- Rear wall of a small robot's torso; it also carries the electronics.
- Datum: centre line; y = 0 at the rear faces of the shoulder mounts, y to the rear; z = 0 on the pelvis plate.
- Pelvis: four M2 screws driven from above at x = ±19.25 and ±39.75, y = 11. From y = -3 rearward its plate reaches no further than x = ±42.5.
- Shoulder mounts: M2 threads at x = ±43.5, z = 23.5 and 49.5.
- Deck: underside at z = 66.5; two M2 screws from above at x = ±9.5, y = 14.
- Boards: four standoffs with M2.5 studs, pointing rearward, at x = 42 and -16, z = 12 and 61.
- Two M2.5 cover posts at x = ±46, z = 2.5.
- A neck servo and its cradle pass through at x = ±9, above z = 36, as far as y = 5.5; its lead leaves rearward.
- Side walls: inner faces at x = ±49.
- Load: 13 N when the robot is lifted by its shoulders, and falls.
- 1,000 a year, without dies.

This is one flat wall with a flange at each end, laser cut and folded from 1.5 mm 5052-H32. The 13 N barely stresses it; the sheet has to hold pressed-in nuts with shanks of up to 0.9 mm.

Both flanges fold to the rear, so the front stays flat against the shoulder mounts. The wall is 97.6 mm wide, 0.2 mm clear of each side wall.

Screwdriver access shapes the top flange. It is only 60 mm wide, so the outer foot screws are reached past its ends. Two 5 mm holes in it stand over the inner pair.

A notch 19 mm wide runs down from the top edge and clears the neck servo's cradle by 0.5 mm a side. It continues, narrower, through the flange for the lead.

Folds lie between the screws to pelvis, mounts and deck, so the plain M2 holes are 2.6 mm to take up folding error. Four M2.5 nuts hold the standoffs and two M2 nuts the deck.

The two upper standoff nuts shape the rest of the top edge. An M2.5 nut needs 4.8 mm of flat sheet from its centre to any edge or fold. For the one at x = 42 the wall's top corners rise to z = 65.8, still 0.7 mm below the deck; at z = 64.5 they would leave it 3.5 mm. At x = -16 an unbroken fold would start 2.5 mm from the nut's centre, and its hole, 0.4 mm away, would be pulled out of round.

So a 1.5 mm slit parts the wall from the top flange there: up from z = 62 between x = -22.3 and -20.8, then across to the notch. Beside the slit the wall stays flat up to z = 65.8. The flange keeps 7.7 mm of fold on that side; even 13 N on its deck screw would stress that to less than 100 MPa, and the sheet yields at about 190.

The model, in build123d:

```python
"""Board plate. The torso's rear wall, which carries the board stack. The brief's y = 0 is y = 22 here, and its z = 0 is z = 60.5"""

import math
from build123d import *

T = 1.5
THICK = 2.0
M2, M25, M3, M4 = 2.0, 2.5, 3.0, 4.0
M25_CLEAR = 2.7
M2_FREE = 2.6
CLINCH = {M2: (3.6, 0.8, 4.1, 1.6), M25: (4.2, 0.9, 6.3, 1.5), M3: (4.2, 0.9, 6.3, 1.5), M4: (5.4, 0.9, 7.9, 2)}  # self-clinching nuts: shank and its length, body and its height
M2_NUT, M25_NUT, M3_NUT, M4_NUT = (CLINCH[d][0] for d in CLINCH)  # their holes
NUT_EDGE = 4.8  # flat sheet from an M2.5 nut's centre to any edge or fold
RELIEF = 1.5
FACE = 15
CASE_ROWS = (10, 33)
CASE_SIDE = 10.25
HORN = 18.5
CASE_HOLES = [(a, s * CASE_SIDE) for a in CASE_ROWS for s in (1, -1)]
HIP_X, YOKE_TOP, DECK, TORSO_X = 29.5, 25.5, 128.5, 50.5
YAW_Z = YOKE_TOP + HORN
PELVIS = YAW_Z + FACE
PELVIS_REAR = 37
SHOULDER_Y = 5.75
MOUNT_HALF = 16.25
REAR_WALL = SHOULDER_Y + MOUNT_HALF
WALL_SCREWS = [(43.5, 84), (43.5, 110)]
SPINE_SCREWS = [(s * 9.5, 36) for s in (1, -1)]
POST_X = 46
POST_Z = 63
BOARD_HOLES = [(3.5 + i * 58, 3.5 + j * 49) for i in (0, 1) for j in (0, 1)]
BOARD_X, BOARD_Z = 45.5, 69
THROUGH = dict(amount=300, both=True, mode=Mode.SUBTRACT)
PIERCE = dict(amount=THICK, both=True, mode=Mode.SUBTRACT)


def side(x=0):
    return Plane.YZ.offset(x)


def front(y=0):
    return Plane.XZ.offset(-y)


def top(z=0):
    return Plane.XY.offset(z)


def outline(plane, *corners):
    """A closed outline: (x, y) is a sharp corner, (x, y, r) a rounded one, and (x, y, r, "ear") runs round that circle."""
    points, count = [Vector(c[:2]) for c in corners], len(corners)
    turn = math.copysign(1, sum(points[k - 1].cross(points[k]).Z for k in range(count)))

    def toward(k, step):
        """Where the straight line that leaves corner k ends."""
        other = (k + step) % count
        if len(corners[other]) < 4:
            return points[other]
        ray, r = points[k] - points[other], corners[other][2]
        return points[other] + ray.normalized().rotate(Axis.Z, step * turn * math.degrees(math.acos(r / ray.length))) * r

    stations = []
    for k, (p, c) in enumerate(zip(points, corners)):
        if len(c) == 2:
            stations.append([p])
        elif len(c) == 3:
            a, b = (toward(k, -1) - p).normalized(), (toward(k, 1) - p).normalized()
            half = math.radians(a.get_angle(b)) / 2
            stations.append([p + a * c[2] / math.tan(half), p + (a + b).normalized() * c[2] * (1 / math.sin(half) - 1), p + b * c[2] / math.tan(half)])
        else:
            a, b = toward(k - 1, 1), toward((k + 1) % count, -1)
            stations.append([a, p + (b - a).normalized().rotate(Axis.Z, -90 * turn) * c[2], b])
    with BuildSketch() as sketch:
        with BuildLine():
            for before, here in zip(stations[-1:] + stations, stations):
                if (here[0] - before[-1]).length > 1e-6:
                    Line(before[-1], here[0])
                if len(here) == 3:
                    ThreePointArc(*here)
        make_face()
    face = sketch.face()
    return plane * (face if face.normal_at().Z > 0 else -face)


def mirrored(*corners):
    """The corners of the right half, followed by those of the left."""
    return [*corners, *((-c[0], *c[1:]) for c in reversed(corners))]


def strip(plane, points, t=T):
    """The section of a folded strip. The points lie on its outer face, the metal inside the first bend."""
    p = [Vector(q) for q in points]
    ways = [(b - a).normalized() for a, b in zip(p, p[1:])]
    turns = [math.copysign(1, a.cross(b).Z) for a, b in zip(ways, ways[1:])]
    inward = [w.rotate(Axis.Z, 90 * turns[0]) for w in ways]
    shifts = [inward[0], *((a + b) / (1 + a.dot(b)) for a, b in zip(inward, inward[1:])), inward[-1]]
    radii = [(2 * t, t) if turn == turns[0] else (t, 2 * t) for turn in turns]
    faces = [[(q.X, q.Y, *([radii[k - 1][n]] if 0 < k < len(p) - 1 else [])) for k, q in enumerate(a + s * t * n for a, s in zip(p, shifts))] for n in (0, 1)]
    return outline(plane, *faces[0], *reversed(faces[1]))


def box(plane, x0, x1, y0, y1, r=0):
    return outline(plane, *((x, y, r) if r else (x, y) for x, y in ((x0, y0), (x1, y0), (x1, y1), (x0, y1))))


def rounds(plane, d, *centres):
    with BuildSketch() as sketch:
        with Locations(*centres):
            Circle(d / 2)
    return plane * sketch.sketch


def both_sides(points):
    points = list(points)
    return [(s * x, y) for s in (1, -1) for x, y in points]


def on_board(x, y):
    """A point of the board stack, as x and z of the torso."""
    return BOARD_X - x, BOARD_Z + y


low, high, half = PELVIS + T, DECK - T, TORSO_X - T - 0.2
foot = 42
nut_x, nut_z = on_board(*BOARD_HOLES[-1])  # the standoff nut below the top flange
tab, crest = nut_x - NUT_EDGE, nut_z + NUT_EDGE
with BuildPart() as plate:
    extrude(outline(front(REAR_WALL), *mirrored((foot, low + 2 * T), (foot, low + 4.5, 0.75), (foot + RELIEF, low + 4.5, 0.75), (foot + RELIEF, low - 0.5, 1), (half, low - 0.5, 1), (half, crest, 2),
                                                (31.5, crest), (31.5, high - 4.5, 0.75), (30, high - 4.5, 0.75), (30, high - 2 * T))), amount=-T)
    extrude(strip(side(), [(REAR_WALL, low + 6), (REAR_WALL, low), (PELVIS_REAR, low)]), amount=foot, both=True)
    extrude(box(top(low), -foot - 0.5, foot + 0.5, 28, PELVIS_REAR, 0.5), amount=T)
    extrude(strip(side(), [(REAR_WALL, high - 6), (REAR_WALL, high), (41, high)]), amount=30, both=True)
    extrude(box(front(REAR_WALL - 1), tab - RELIEF, 0, high - 4.5, high + 2, 0.75), amount=-2 * T - 1.5, mode=Mode.SUBTRACT)  # no fold at this nut: the flange starts 0.5 behind the bend
    extrude(outline(front(REAR_WALL), (0, crest), (tab, crest, 1), (tab, high - 4.5, 0.75), (tab - 0.75, high - 4.5), (tab - 0.75, high - 6), (0, high - 6)), amount=-T)  # the wall stays flat here, beside a slit
    extrude(outline(top(96), *mirrored((9.5, REAR_WALL - 1), (9.5, 31, 1), (6, 31, 1), (6, 42))), amount=40, mode=Mode.SUBTRACT)  # pan servo
    extrude(rounds(top(high), M2_NUT, *SPINE_SCREWS), **PIERCE)
    extrude(rounds(top(high), 5, *both_sides([(HIP_X - CASE_SIDE, CASE_ROWS[1])])), **PIERCE)  # for the driver
    extrude(rounds(top(low), M2_FREE, *both_sides((HIP_X + b, a) for a, b in CASE_HOLES[2:])), **PIERCE)
    extrude(rounds(front(), M2_FREE, *both_sides(WALL_SCREWS)), **THROUGH)
    extrude(rounds(front(), M25_NUT, *(on_board(*h) for h in BOARD_HOLES)), **THROUGH)
    extrude(rounds(front(), M25_CLEAR, (POST_X, POST_Z), (-POST_X, POST_Z)), **THROUGH)

result = plate.part
```
